Two screw valves in a spray gun throttle air at up to 6 bar, and one stem is to fit both, which makes 60,000 a year. Depths are from the port's face: each has a 9 mm bore, ending either 42 mm deep at a 3.8 mm hole or 38.9 mm deep at a 7.4 mm hole. Air enters from the side and needs 15 mm² along the bore. A fixed housing, put on from the outer end, has an M6 × 0.75 thread from 13 to 2.7 mm deep, then a 5.25 mm recess whose 60° cone leads the O-ring in, and from 0.9 mm deep a smooth 4.55 mm bore to 5.5 mm outside. The stem must move 3 mm from shut to open, never screw right out, hold its setting, and carry a knob with a 4.55 mm bore and a 1.5 mm cross pin 8.6 mm outside when shut.

One cone can shut both holes, because their edges differ by 3.6 mm in diameter and 3.1 mm in depth. That is the slope of a 60° cone, so the stem's tip is one, widening to a 7.8 mm head that covers the larger hole.

Round that head the 9 mm bore leaves 15.8 mm², which meets the air's need. Behind it the stem is waisted to 6 mm to give the incoming air more room.

A 7.8 mm shoulder lies 16 mm deep when shut. After 3 mm, or four turns, it meets the housing's end, so the stem cannot come out under pressure. An O-ring groove, 3.05 mm at its floor, lies in the smooth bore. The squeezed ring seals and its drag holds the setting.

The stem is turned from aluminium 6061-T6 bar, cross-drilled for the knob's pin and anodised.

The part in FreeCAD (millimetres):

```python
"""Adjuster stem."""

from math import radians, tan

import FreeCAD as App
import Part
from FreeCAD import Vector

M6 = (6, 0.75)
FAN_DEPTH = 42
FAN_SEAT = 3.8
FLOW_SEAT = 7.4
SEAT_CONE = 30
FLARE = 2 * tan(radians(SEAT_CONE))
ADJUST = 3
HOUSING_END, HOUSING_TOP, STEM_D, STEM_TOP = -13, 5.5, 4.5, 12.8
STEM_HEAD, STEM_WAIST = FLOW_SEAT + 0.4, (6, -37, -18)  # the cone covers the wider seat; the air comes in round the waist
STEM_OUT = [(FAN_SEAT - FLARE, -FAN_DEPTH - 1), (STEM_HEAD, (STEM_HEAD - FAN_SEAT) / FLARE - FAN_DEPTH),
            (STEM_HEAD, HOUSING_END - ADJUST), (M6[0], HOUSING_END - ADJUST),
            (M6[0], -7), (STEM_D, -6.5), (STEM_D, STEM_TOP - 0.5), (STEM_D - 0.6, STEM_TOP)]
STEM_GROOVES = [(4.8, HOUSING_END - ADJUST, HOUSING_END - 1.5), (3.05, -0.7, 0.8)]
KNOB_SEAT, KNOB_PIN_D, KNOB_PIN_Z = HOUSING_TOP + 0.6, 1.5, 2.5  # an ISO 8752 spring pin through knob and stem


def section(outline):
    """Half the section of a round piece, closed along its axis."""
    points = [(0, outline[0][1]), *[(d / 2, z) for d, z in outline], (0, outline[-1][1])]
    points.append(points[0])
    return Part.Face(Part.makePolygon([Vector(x, 0, z) for x, z in points]))


def turned(outside, grooves=()):
    """A piece from bar: outline and grooves."""
    piece = section(outside).revolve(Vector(0, 0, 0), Vector(0, 0, 1), 360)
    for d, start, end in grooves:
        base = Vector(0, 0, start)
        ring = Part.makeCylinder(10, end - start, base).cut(Part.makeCylinder(d / 2, end - start, base))
        piece = piece.cut(ring)
    return piece


def knob_pin_hole(z, across):
    """The cross hole through a stem or a small knob."""
    return Part.makeCylinder(KNOB_PIN_D / 2, 2 * across, Vector(0, -across, z), Vector(0, 1, 0))


stem = turned(STEM_OUT, grooves=[*STEM_GROOVES, STEM_WAIST])
stem = stem.cut(knob_pin_hole(KNOB_SEAT + KNOB_PIN_Z, STEM_D))

result = stem.removeSplitter()
Part.show(result)
```
